When a slide's stop screw is backed off, something soft has to end the inward stroke between the moving end plate and the fixed body, which then stand 2 mm apart. It must catch up to 119 N of air force and 0.05 J, indoors, and hold itself in the plate through a hole 5 mm wide for the first 2.5 mm and 6 mm beyond, 8 mm deep in all. Around the hole's axis the body's face is solid for about 3.3 mm toward the cylinder openings on both sides, and a steel rail begins 5 mm above; 1,500 slides a year use one each.

TPU is springy and tough, and moulding it lets the button carry its own fastening, with no screw head to strike the body.

The head is 2 mm thick, exactly the gap, so it touches as the stroke ends. At 9.5 mm across it stays 0.25 mm below the rail. Its rim overhangs the cylinder openings slightly, but about 50 mm² still lands on solid metal: 119 / 50 = 2.4 MPa under the air force. The blow of 0.05 J comes on top and is to be tested.

The stem is 5.2 mm for a light press in the 5 mm hole. Behind the 2.5 mm neck a barb, 5.7 mm across, springs out in the wider part and keeps the button from working loose. The barb is tapered at its tip to go in, and soft enough to strip out of the mould, so the tool needs no slides. The head's outer edge is rounded.

The model, in CadQuery:

```python
"""Outer bumper."""

import cadquery as cq

SOFT_PRESS = 0.2  # on a TPU plug that is pressed in
BARB, BARB_L, BARB_ROOM = 0.35, 1.2, 0.1  # its barb stands so far over the hole's edge
LEAD = 0.3
EDGE_R = 0.5  # rounds the head's outer edge
GAP = 2  # end plate to body, retracted
BUFFER_D = 9.5
BUFFER_STEM_D, BUFFER_GRIP = 5, 2.5  # the barb catches behind this neck of the hole


def half_section(*points):
    """The outline (radius, z) of a round piece."""
    return cq.Workplane("XZ").polyline(points).close()


head_d = BUFFER_D
head_t = GAP
stem_d = BUFFER_STEM_D
grip = BUFFER_GRIP

head, stem, barb, catch = head_d / 2, (stem_d + SOFT_PRESS) / 2, stem_d / 2 + BARB, -grip - BARB_ROOM
button = (
    half_section((0, catch - BARB_L), (stem - LEAD, catch - BARB_L), (barb, catch - LEAD), (barb, catch), (stem, catch), (stem, 0),
                 (head, 0), (head, head_t), (0, head_t))
    .revolve(360, (0, 0, 0), (0, 1, 0))
    .faces(">Z").edges("%CIRCLE").fillet(EDGE_R)
)

result = button
```
